Filter tray of a floating pool robot, pulled out astern by hand. Sizes in mm from centre plane, keels (z 0) and midships; bow is −y. Water stands at z 83.

- Hold 5 litres, with 0.5 kg of wet leaves. Keep back 0.3 mm grit; cloth with 0.2 openings is available.
- Float walls at x ±93.5. Roof at z 128.
- Rails: ledges at z 122.5 from x 85.5 to 90, ceiling z 126, after ends y 176. Screw heads 5.5 across, at x ±77, hang from the ceiling to z 123.7.
- A plug in the roof has a tab 12 wide, at x 35, y 82, that hangs to z 116. The tray must slide past it and the screw heads.
- A collector wheel, radius 29, turns at y −160, z 94 and draws the surface film aft. Leave 5 round it.
- A flap 161 wide and 38 high hinges at y −111, z 54 on 3 mm pins. It closes the inlet and opens 80°.
- The roof, 2.5 thick, has an opening 38 wide with its after edge at y 204, for a catch worked by a thumb from above. It must hold 8 N.
- Sun, chlorine; 30,000 a year.

The tray combines a bin, a scoop and a spring catch, so it needs a tough plastic that bends: PP, injection moulded. It must be a grade stabilised against sunlight, as plain PP turns brittle in it; pool chlorine does it little harm. The cloth lies in the mould and is moulded in at once.

The bin has 2 mm walls and fills the space between the rails, about 5.8 litres to the brim. The inlet is open above the shut flap's edge, z 92, and only 4.1 litres lie below that: to make 5, the leaves would have to heap up behind the flap, on average 17 mm over its edge. They float in at z 83 and can't be counted on to do so, and only 3.7 litres lie under water: the need is missed. The bin must reach some 110 mm further astern, behind the catch and its bar, with a grip on its new end. Its floor is a honeycomb with openings 25.5 mm across and ribs 4.5 mm deep, which carries the leaves and supports the cloth. Six windows in the after wall let water out astern.

Ahead of the bin, a scoop starts some 20 mm under the surface and dips below the collector, leaving about 7 mm. Cheeks lead the water on to the flap.

The catch is a tongue 30 mm wide and 2.5 mm thick. Its barb overlaps the roof's edge by 2.3 mm. A thumb bends it by 5°, which lowers the barb 3.7 mm at a strain of about 0.8 %, until it meets a bar that saves it from being overbent.

The rim's front end tapers, so that it finds the rails. The front walls beside the inlet are cut down to about z 117, so that they pass under the screw heads, and the inlet is open at the top, so that the plug's tab passes through.

The model, in CadQuery:

```python
"""Tray."""

import math
import cadquery as cq

WALL = 2.5
DRAFT = math.tan(math.radians(0.6))  # on ribs, bosses and bores
ROOF = 128  # underside of the plate that bridges the floats
PLATE_TOP = ROOF + WALL
TRAY_TOP = 125
TRAY_FLOOR = 5
TRAY_WALL = 2
TRAY_HALF = (83, 85)  # at the floor and at the top
TRAY_FRONT = [(-123, TRAY_TOP), (-115, 48), (-94, TRAY_FLOOR)]
TRAY_REAR = (214, 216)
LIP_Y, LIP_END, LIP_Z = -186, (84, -177), 60
SCOOP_KNEE, SCOOP_Z = -162, 55  # behind the lip the scoop dips away under the collector
SILL = SCOOP_Z + WALL
MOUTH_HALF, NOSE = 77, [(-125, 117), (-95, TRAY_TOP)]  # y, z of the ramp that leads the tray's top in under the rails
CHEEK = [(-152, SILL), (-125, 76), (-124, TRAY_TOP)]  # y, z of its forward edge, clear of the collector
NOTCH_HALF, NOTCH_Y = 30, 160
RIM_HALF, RIM_END, RIM_NOSE = 89.5, 226, (-100, -86)  # its nose tapers in width and height
CELL_AF, CELL_RIB, CELL_PROUD, MESH_T = 25.5, 4.5, 2.5, 0.3
FLOOR_MESH, REAR_MESH = [(75, -84, 4), (75, 206, 4), (39, 206, 4), (39, 150, 4)], (55, 59, 40, 84)  # outline; x, z, width and height
TAB_W = 30
TAB_ROOT = NOTCH_Y + 1
TAB_CATCH_Y = 203
TAB_END = 208
TAB_PRESS = 5
TONGUE = (126.1, ROOF - 0.3)  # under and over the tab's end
FLAP_PIVOT = (-111.2, 54)
FLAP_L = 38
FLAP_HALF = 80.7
FLAP_T = 1.5
FLAP_OPEN = 80
FLAP_STOP = 24
BEARING_D = 3.5
RAIL_Y, RAIL_X, RAIL_T, RAIL_SLOT = (-116, 176), (72, 85.5, 92), 2, 3.5  # x of the top flange's edge, the ledge's edge and the back


def both_sides(half):
    """A whole outline from its right half."""
    return [*half, *[(-p[0], *p[1:]) for p in reversed(half)]]


def rounded(workplane, corners, grow=0.0):
    """The outline with anticlockwise corners (x, y, radius), grown all round."""
    arcs = []
    for k, (x, y, r) in enumerate(corners):
        here = cq.Vector(x, y)
        come = (here - cq.Vector(*corners[k - 1][:2])).normalized()
        go = (cq.Vector(*corners[(k + 1) % len(corners)][:2]) - here).normalized()
        turn = math.atan2(come.cross(go).z, come.dot(go))
        way = math.copysign(1, turn)
        outs = [cq.Vector(v.y, -v.x) * way for v in (come, (come + go).normalized(), go)]
        centre = here - outs[1] * (r / math.cos(turn / 2))
        arcs.append([(centre + out * (r + way * grow)).toTuple()[:2] for out in outs])
    outline = workplane.moveTo(*arcs[-1][2])
    for start, middle, end in arcs:
        outline = outline.lineTo(*start).threePointArc(middle, end)
    return outline.close()


def oblong(w, h, r, x=0.0, y=0.0):
    return [(x + a, y + b, c) for a, b, c in both_sides([(w / 2, -h / 2, r), (w / 2, h / 2, r)])]


def drafted(corners, *levels):
    """A prism whose outline has grown by so much at each level (z, grow)."""
    return cq.Solid.makeLoft([rounded(cq.Workplane(origin=(0, 0, z)), corners, grow).val() for z, grow in levels], True)


def rib(a, b, t, root, tip):
    """A rib from a to b, t thick at its tip, with draft toward its root."""
    a, b = cq.Vector(*a), cq.Vector(*b)
    length = (b - a).Length
    grow = 2 * DRAFT * abs(tip - root)
    return (
        cq.Workplane(cq.Plane((a + b) * 0.5 + cq.Vector(0, 0, root), b - a, (0, 0, 1)))
        .rect(length + grow, t + grow)
        .workplane(offset=tip - root)
        .rect(length, t)
        .loft(ruled=True)
    )


def tray_body(depth, top=TRAY_TOP):
    """The bin, so far under its outer face, with the recess for the tab in its after wall."""
    half = lambda z: TRAY_HALF[0] + (TRAY_HALF[1] - TRAY_HALF[0]) * (z - TRAY_FLOOR) / (TRAY_TOP - TRAY_FLOOR) - depth
    (y0, z0), (y1, z1), (y2, z2) = TRAY_FRONT
    over = 20  # the profile is drawn past the top
    lean = (TRAY_REAR[1] - TRAY_REAR[0]) / (TRAY_TOP - TRAY_FLOOR)
    side = [
        (y0 + (y0 - y1) * over / (z0 - z1), z0 + over, 3),
        (y1, z1, 12),
        (y2, z2, 6),
        (TRAY_REAR[0], TRAY_FLOOR, 4),
        (TRAY_REAR[1] + lean * over, z0 + over, 3),
    ]
    width = 2 * (TRAY_HALF[1] + 5)
    section = (
        cq.Workplane("XZ", origin=(0, 300, 0))
        .polyline(both_sides([(half(0), 0), (half(top), top)]))
        .close()
        .extrude(600)
    )
    return (
        rounded(cq.Workplane("YZ", origin=(-width / 2, 0, 0)), side, -depth)
        .extrude(width)
        .intersect(section)
        .faces("<X or >X")
        .edges()
        .filter(lambda e: e.Center().z < top - 1)
        .fillet(3 - depth)
        .cut(drafted(oblong(2 * NOTCH_HALF, 100, 6, 0, NOTCH_Y + 50), (0, 2 + depth), (TRAY_TOP + 5, depth - 0.08)))
    )


def cheek_x(z):
    return MOUTH_HALF - (TRAY_TOP - z) * math.tan(math.radians(1))


def mouth_body(grow, foot):
    """The way from the scoop into the bin, from that height up, grown to either side."""
    outline = both_sides([(cheek_x(z) + grow, z) for z in (foot, TRAY_TOP + 1)])
    return (
        cq.Workplane("XZ", origin=(0, SCOOP_KNEE, 0))
        .polyline(outline)
        .close()
        .extrude(-(TRAY_FRONT[1][0] - SCOOP_KNEE + 6))
    )


def across(side, half):
    """A side profile (y, z), drawn out to either side."""
    return cq.Workplane("YZ", origin=(-half, 0, 0)).polyline(side).close().extrude(2 * half)


def over_scoop(rise, end, half):
    """The room over the scoop's underside, lifted by so much, from far ahead to that y."""
    floor = [(LIP_Y - half, LIP_Z), (LIP_Y - 1, LIP_Z), (SCOOP_KNEE, SCOOP_Z), (end, SCOOP_Z)]
    return across([*[(y, z + rise) for y, z in floor], (end, TRAY_TOP + 1), (LIP_Y - half, TRAY_TOP + 1)], half)


def over_nose(half):
    return across([(CHEEK[0][0], NOSE[0][1]), *NOSE, (NOSE[1][0], TRAY_TOP + 1), (CHEEK[0][0], TRAY_TOP + 1)], half)


def flap_shut():
    """Degrees that the flap leans forward when its top edge meets the mouth's jambs."""
    (y0, z0), (y1, z1), _ = TRAY_FRONT
    slope = math.atan2(y1 - y0, z0 - z1)
    jamb = (FLAP_PIVOT[0] - y0) * math.cos(slope) + (FLAP_PIVOT[1] - z0) * math.sin(slope) - TRAY_WALL  # from the pivot
    return math.degrees(slope + math.asin((jamb - FLAP_T / 2) / FLAP_L))


REAR_FACE = cq.Plane((0, TRAY_REAR[0] - TRAY_WALL, TRAY_FLOOR), (-1, 0, 0), (0, TRAY_TOP - TRAY_FLOOR, TRAY_REAR[0] - TRAY_REAR[1]))  # inside the after wall; z looks aft
TAB_Z, TAB_TOP = TRAY_TOP - WALL, PLATE_TOP - 0.2
TAB_UNDERSIDE = [(NOTCH_Y - 1, TAB_Z), (TAB_CATCH_Y - 17.5, TAB_Z), (TAB_CATCH_Y - 8.5, TONGUE[0] - 0.2), (TAB_END, TONGUE[0])]
TAB_PROFILE = [*TAB_UNDERSIDE, (TAB_END, TONGUE[1]), (TAB_CATCH_Y, TONGUE[1]), (TAB_CATCH_Y, TAB_TOP), (TAB_CATCH_Y - 5, TAB_TOP), (TAB_CATCH_Y - 18, TRAY_TOP), (NOTCH_Y - 1, TRAY_TOP)]
TAB_STOP, HANDLE_Y = TONGUE[0] - (TAB_END - TAB_ROOT) * math.tan(math.radians(TAB_PRESS)), TAB_END - 4


def handle(low, high):
    """The bar across the recess, between two depths under its top. It dips in the middle, where it stops the tab."""
    sections = []
    for y in (HANDLE_Y, RIM_END):
        dip = TAB_STOP - DRAFT * (y - HANDLE_Y)
        top = both_sides([(NOTCH_HALF + 1, TRAY_TOP), (TAB_W / 2 + 9, TRAY_TOP), (TAB_W / 2 + 3, dip)])
        points = [*[(x, y, z - high) for x, z in top], *[(x, y, z - low) for x, z in reversed(top)]]
        sections.append(cq.Wire.makePolygon([cq.Vector(*p) for p in points], close=True))
    return cq.Solid.makeLoft(sections, True)


def floor_cells():
    """The honeycomb's openings under the floor mesh."""
    pitch = CELL_AF + CELL_RIB
    columns, rows = 7, 11
    centres = [
        ((i - (columns - 1) / 2) * pitch * math.sqrt(3) / 2, 56 + (j - (rows - 0.5) / 2 + 0.5 * (i % 2)) * pitch + 0.0)
        for i in range(columns)
        for j in range(rows)
    ]
    foot = TRAY_FLOOR - CELL_PROUD
    field = rounded(cq.Workplane(origin=(0, 0, foot - 1)), both_sides(FLOOR_MESH), -3).extrude(1)
    return (
        cq.Workplane(origin=(0, 0, foot - 1))
        .pushPoints(centres)
        .polygon(6, CELL_AF / math.cos(math.radians(30)))
        .extrude(1)
        .intersect(field)
        .faces(">Z")
        .filter(lambda f: f.Area() > 60)
        .wires()
        .toPending()
        .extrude(CELL_PROUD + TRAY_WALL, taper=0.8, combine=False)
    )


def make_tray():
    rim_z, back = ROOF - RAIL_T - RAIL_SLOT, TRAY_FRONT[1][0]

    # cheeks: they lead the water from the scoop to the mouth
    cheeks = (
        across([*CHEEK, (TRAY_FRONT[0][0] + 1, TRAY_TOP), (back + 0.3, SCOOP_Z), (CHEEK[0][0], SCOOP_Z)], RIM_HALF)
        .intersect(mouth_body(TRAY_WALL, SCOOP_Z))
        .cut(mouth_body(0, SCOOP_Z - 1))
    )

    # scoop: under the collector
    scoop_x = cheek_x(SCOOP_Z) + TRAY_WALL
    scoop = (
        cq.Workplane(origin=(0, 0, SCOOP_Z))
        .moveTo(-LIP_END[0], LIP_END[1])
        .threePointArc((0, LIP_Y), LIP_END)
        .polyline(both_sides([(scoop_x, CHEEK[0][0]), (scoop_x, back + 0.3)]), includeCurrent=True)
        .close()
        .extrude(LIP_Z + WALL - SCOOP_Z)
        .edges("|Z")
        .edges("<Y")
        .fillet(3)
        .intersect(over_scoop(0, 0, RIM_HALF))
        .cut(over_scoop(WALL, 0, RIM_HALF))
    )

    # rim: it runs in the rails and stops on their ends
    rim_half = [
        (TRAY_HALF[1] - 1, RIM_NOSE[0]),
        (RIM_HALF, RIM_NOSE[1]),
        (RIM_HALF, RAIL_Y[1]),
        (RAIL_X[2], RAIL_Y[1]),
        (RAIL_X[2], TRAY_REAR[1] + 2),
        (NOTCH_HALF + 14, RIM_END),
    ]
    notch = rounded(cq.Workplane(origin=(0, 0, rim_z)), oblong(2 * NOTCH_HALF, 100, 6, 0, NOTCH_Y + 50), 0.6).extrude(TRAY_TOP - rim_z)
    rim = (
        cq.Workplane(origin=(0, 0, rim_z))
        .polyline(both_sides(rim_half))
        .close()
        .extrude(TRAY_TOP - rim_z)
        .cut(notch)
        .cut(across([(RIM_NOSE[0] - 1, rim_z), (RIM_NOSE[1] - 2, rim_z), (RIM_NOSE[0] - 1, rim_z + 0.9)], RAIL_X[2]))
    )

    tray = (
        tray_body(0)
        .union(drafted(both_sides(FLOOR_MESH), (TRAY_FLOOR - CELL_PROUD, 1), (TRAY_FLOOR + 0.2, 2.4)))  # deepens the honeycomb
        .union(scoop)
        .union(cheeks)
        .union(rim)
        .union(handle(WALL, 0))
        .union(rib((-TAB_W / 2 - 2, RIM_END - 1.2), (TAB_W / 2 + 2, RIM_END - 1.2), 1.8, TAB_STOP - 1.5, TAB_STOP - 14))
        .cut(tray_body(TRAY_WALL, TRAY_TOP + 1))
    )

    # tab: its barb catches in the hull and its tongue lies under the roof; a thumb presses the ramp until the tongue meets the handle
    tray = tray.union(across(TAB_PROFILE, TAB_W / 2))

    # mouth, nose, and the flap's bearings and stops
    bearings = cq.Workplane("YZ", origin=(-RIM_HALF, *FLAP_PIVOT)).circle(BEARING_D / 2).extrude(2 * RIM_HALF)
    tray = tray.cut(mouth_body(0, SILL)).cut(over_nose(RAIL_X[2])).cut(bearings)
    flap_open = cq.Location((0, *FLAP_PIVOT), (1, 0, 0), flap_shut() - FLAP_OPEN)
    _, stop_y, stop_z = (flap_open * cq.Location((0, FLAP_T / 2, FLAP_STOP))).toTuple()[0]
    for s in (-1, 1):
        tray = tray.union(rib((s * (FLAP_HALF - 3), stop_y + 0.5), (s * (TRAY_HALF[0] - 1), stop_y + 0.5), 1, TRAY_FLOOR + 1, stop_z))

    # openings, and the meshes that are moulded in over them
    tray = tray.cut(floor_cells())
    tray = tray.cut(rounded(cq.Workplane(origin=(0, 0, TRAY_FLOOR + TRAY_WALL - MESH_T)), both_sides(FLOOR_MESH)).extrude(MESH_T))
    x, z, width, height = REAR_MESH
    pitch = (height - 3) / 3
    for s in (-1, 1):
        for k in (-1, 0, 1):
            opening = oblong(width - 6, pitch - CELL_RIB, 2, s * x, z - TRAY_FLOOR + k * pitch)
            tray = tray.cut(rounded(cq.Workplane(REAR_FACE).workplane(offset=-1), opening).extrude(TRAY_WALL + 2))
        tray = tray.cut(rounded(cq.Workplane(REAR_FACE), oblong(width, height, 4, s * x, z - TRAY_FLOOR)).extrude(MESH_T))
    return tray


result = make_tray()
```
